Behind a hardened bending block in a press tool, a backing piece is needed so that the block's position does not rest on screw friction. Block and backing piece share a 5 mm deep seat, 76.03 mm wide, in a 22 mm steel plate; the block takes 39 mm of that width and is 72 mm long. A sprung plate moves past with an opening 74 mm long that ends 1 mm beyond the seat, and the lower tool comes down to 56.2 mm above the seat's floor. At one end the next block's backing piece, set 15 mm further in, begins where this block ends. The block bends thin sheet with about 300 N, mostly downwards, in an oily press. Two per tool make 24 a year.

The side load is a small part of 300 N, and nothing rubs on this piece. Plain C45, milled and ground without hardening, is enough.

Width is the size that matters: 37 mm, which with the 39 mm block fills the seat to within 0.03 mm. The far wall of the seat then takes the push, and the screws only hold the piece down. The length is 72 mm, the same as the block, which leaves 1 mm at each end of the moving plate's opening. Against the next backing piece there is no gap to spare, so the length may come out slightly under 72 mm but not over. At 55 mm high it supports the block nearly to its top and stays 1.2 mm clear of the lower tool.

Two M6 screws, 48 mm apart, stand 20 mm back from the block. Counterbores 17 mm deep leave 38 mm under the heads, so a 50 mm screw has 12 mm of thread in the plate.

The model, in CadQuery:

```python
"""Short heel."""

import cadquery as cq

SHOE_T = 50
RISER_T, BACKING_T, HOLDER_T, GAP, STRIPPER_T = 20, 20, 22, 32, 28
BACKING_Z = SHOE_T + RISER_T
HOLDER_Z = BACKING_Z + BACKING_T
STRIPPER_Z = HOLDER_Z + HOLDER_T + GAP
FACE_Z = STRIPPER_Z + STRIPPER_T
TRAVEL = 10
SHUT_Z = FACE_Z - TRAVEL
CLEAR = {6: 6.6, 8: 9, 10: 11}
COUNTERBORE = {6: 11, 8: 14, 10: 17.5}
FORM_L = 72
FORM_SINK = 5
FORM_Z = HOLDER_Z + HOLDER_T - FORM_SINK
HEEL_W, HEEL_H, HEEL_GRIP = 37, SHUT_Z - FORM_Z, 38
SCREW_X, SCREW_Y = 24, 20

heel = (
    cq.Workplane("XY")
    .box(FORM_L, HEEL_W, HEEL_H, centered=(True, False, False))
    .faces(">Z")
    .workplane(origin=(0, SCREW_Y, HEEL_H))
    .pushPoints([(-SCREW_X, 0), (SCREW_X, 0)])
    .cboreHole(CLEAR[6], COUNTERBORE[6], HEEL_H - HEEL_GRIP)
)

result = heel
```
